- Purpose: join the two side runners of a floor rack near the front and keep them parallel.
- The runners' inner faces are 975 mm apart. They are 2 mm steel sides, from 4 to 40 mm above the floor. A 4 mm steel sole under each runner, flush with its sides, fills the space down to the floor.
- Along the runners, measured from the rack's front plane, the space from 10 to 164 mm is free; a floor-anchor lug begins at 164.
- The top must stay below the runners' top, at 40 mm.
- Load: a boot or cart pushing with 250 N at mid-length, from above or in front.
- Coolant and chips fall on it.
- Quantity: 500 a year.

Over 975 mm, a 250 N push at mid-length gives 250 × 0.975 / 4 = 61 N m if the ends are taken as hinged. A flat 2 mm strip 60 wide would see over 1,500 MPa from above, so the section has to be folded.

The member is laser-cut from 2 mm S235, with a flat top about 60 wide and a 41 mm face sloping down at 45° on each side. From above that gives about 1,200 mm³ of section modulus and 50 MPa.

It spans the full 975 mm, so its plain ends butt against the runners and can be welded all along the profile. The top lies at 32 mm, which leaves room for a weld below the runner's upper bend. The lower edges clear the floor by about 1 mm, and the rear one stays 4 mm ahead of the anchor lug.

CAD program (OpenSCAD, mm):

```openscad
// Front member, along x from its mid-length.
// y = 0 is 100 mm behind the rack's front plane; z = 0, the middle of the top sheet, is 31 mm above the floor.

$fn = 96;

SHEET = 2;
SPAN = 980;
POST_W = 35;
SIDE_X = (SPAN + POST_W) / 2;
RUNNER_W = 40;
CROSS_L = 2 * SIDE_X - RUNNER_W;
FRONT_TOP = 60;
FRONT_LEG = 41;
FRONT_SLOPE = 45;
BEND_R = 1.5 * SHEET;  // to the middle of the sheet

function polar(length, angle) = length * [cos(angle), sin(angle)];

// Section of the folded sheet: a flat top with a sloping leg on each side.
module folded(t = SHEET) {
    toe = [FRONT_TOP / 2, 0] + polar(FRONT_LEG, -FRONT_SLOPE);
    bend = [FRONT_TOP / 2 - BEND_R * tan(FRONT_SLOPE / 2), -BEND_R];
    across = polar(t / 2, 90 - FRONT_SLOPE);
    steps = ceil($fn * FRONT_SLOPE / 360);

    right = concat(
        [for (i = [0 : steps])
            bend + polar(BEND_R + t / 2, 90 - FRONT_SLOPE * i / steps)],
        [toe + across, toe - across],
        [for (i = [steps : -1 : 0])
            bend + polar(BEND_R - t / 2, 90 - FRONT_SLOPE * i / steps)]
    );
    left = [for (i = [len(right) - 1 : -1 : 0]) [-right[i].x, right[i].y]];

    polygon(concat(right, left));
}

module member() {
    rotate([90, 0, 90])
        linear_extrude(height = CROSS_L, center = true)
            folded();
}

member();
```
